- Job: seat a fixed wheel axle in a plastic bracket, so that tightening the axle never squeezes the plastic.
- Datum: the bracket's outer face, on the axle's line.
- Bracket: acetal, 6.5 mm thick, with a 4.6 mm hole right through, chamfered 0.3 mm outside.
- Axle: 2.98 mm across, clamped by a nut on the bracket's inner side.
- Bearing: inner ring 3.8 mm across, its face 1.4 mm outside the datum. Its shield lies 0.2 mm back, out to 5.2 mm; the ring beyond that turns, and is 7.2 mm across.
- Load: 20 N across the axle, 11.8 mm outside the datum.
- Quantity: 20 a year.

To keep the clamp force out of the acetal, the metal must run from the bearing to the nut. The collar's shank therefore goes right through the bracket and is 6.6 mm long, 0.1 mm proud of the inner face, where the nut bears on it.

The shank is 4.63 mm in a 4.6 mm hole, a light press that holds it during assembly. Its full length spreads the overhung wheel load, which presses the acetal with about 10 MPa at the ends.

Outside, a 7 mm flange, 1 mm thick, stops the collar square on the bracket. A 4.7 mm nose goes on to 1.4 mm and meets only the inner ring. The flange thus stays 0.4 mm away from the turning ring.

Brass turns cleanly and does not creep like the plastic. Shank, flange and the 3 mm bore are cut in one holding, so that the axle stands true to the bracket.

CAD program (CadQuery, mm):

```python
"""Axle collar. A flanged bush; z = 0 on the bracket's outer face. Its nose bears on the inner ring, and the axle's nut on the end of its shank."""

import cadquery as cq

seat_lead_in = 0.2
bracket_t = 6.5
bearing_bore = 3
sleeve_d = 4.7
collar_l, collar_flange_d, collar_flange_t = 1.4, 7, 1
collar_seat_d, collar_grip, collar_proud = 4.6, 0.03, 0.1  # the collar's shank runs through the bracket, so the axle's nut clamps only metal
collar_shank_l = bracket_t + collar_proud

collar = (
    cq.Workplane("XY")
    .circle((collar_seat_d + collar_grip) / 2)
    .extrude(-collar_shank_l)
    .faces("<Z")
    .edges()
    .chamfer(seat_lead_in)
    .faces(">Z")
    .workplane()
    .circle(collar_flange_d / 2)
    .extrude(collar_flange_t)
    .faces(">Z")
    .workplane()
    .circle(sleeve_d / 2)
    .extrude(collar_l - collar_flange_t)
    .faces(">Z")
    .workplane()
    .hole(bearing_bore)
)

result = collar
```
